In a servo motor fed from a 600 V link, the copper in each of 36 slots must be kept from the steel core, which takes 36,000 liners a year. A slot runs 130 mm through the core; measured from the motor's axis it is 4.0 mm wide at radius 45.3, just under the wedge that closes it, and 5.9 mm wide at radius 56, where its round end begins. Voltage peaks reach about 1.2 kV, a sensor stops the motor at 120 °C, the coil's copper begins at radius 45.23 and runs straight for 4 mm beyond the core before it bends, and the finished winding is soaked in resin.

PET film suits 120 °C and folds well. A strip is cut on a steel-rule die and folded hot over a former into a U that follows the slot's flanks and round end. It stays open toward the axis, where the coil goes in and the wedge closes the slot.

The film is 0.25 mm thick. A peak of 1.2 kV across it makes 4.8 kV/mm, far below what PET withstands. Thicker film would cost copper: at the narrow end two layers already take 0.5 of the 4.0 mm.

The liner is 136 mm long, so 3 mm stands out at each end and covers the sharp edge of the last sheet, where wire is most easily cut. It stops 1 mm before the coil bends. A gap of 0.03 mm all round lets it slide in and leaves room for the resin that fixes it.

Both legs run on between the wedge and the core to radius 44.4, just short of radius 44.3, where the slot narrows to its mouth. That carries the film 0.83 mm past the copper. If the legs stopped under the wedge, at radius 45.3, 0.07 mm of the coil would stand past them on each side, with only enamel and resin in the 0.31 mm to the steel. The wedge slides in between the legs, so its designer is asked to take 0.28 mm off each of its flanks: 0.25 mm for the film and 0.03 mm for resin.

The part in build123d (millimetres):

```python
"""Slot liner."""

import math
from build123d import *

DRAFT = 2
BOND = 0.03  # a film of glue or resin
STACK = 130
SLOTS = 36
TOOTH = 3.9
NECK_R = 44.3  # from here the slot narrows to its mouth
SLOT_END_R = 56
LINER = 0.25
CUFF = 3


def polar(radius, angle):
    return radius * math.cos(math.radians(angle)), radius * math.sin(math.radians(angle))


def lean(height, angle=DRAFT):
    return height * math.tan(math.radians(angle))


SLOT_HALF = 180 / SLOTS
SLOT_END = polar(SLOT_END_R, SLOT_HALF)[1] - TOOTH / 2  # radius of the slot's round end


def flank(x, inset=0):
    """The point at x on the flank of the slot that lies along X."""
    return x, lean(x, SLOT_HALF) - (TOOTH / 2 + inset) / math.cos(math.radians(SLOT_HALF))


def slot_end(angle, inset=0):
    x, y = polar(SLOT_END - inset, angle)
    return SLOT_END_R + x, y


def mirrored(points):
    return points + [(x, -y, *rest) for x, y, *rest in points[::-1]]


def slot_figure(start, inset=0):
    """The slot, from the points that start it round its end."""
    side = [*start, slot_end(90 + SLOT_HALF, inset)]
    with BuildSketch() as slot:
        with BuildLine():
            Polyline(*mirrored(side[::-1]))
            ThreePointArc(side[-1], slot_end(0, inset), (side[-1][0], -side[-1][1]))
        make_face()
    return slot.sketch


LINER_START = NECK_R + 0.1  # the legs run on between the wedge and the core

with BuildPart() as liner:
    with BuildSketch():
        add(slot_figure([flank(LINER_START, BOND)], BOND))
        add(slot_figure([flank(LINER_START - 1, BOND + LINER)], BOND + LINER), mode=Mode.SUBTRACT)
    extrude(amount=STACK / 2 + CUFF, both=True)

result = liner.part
```
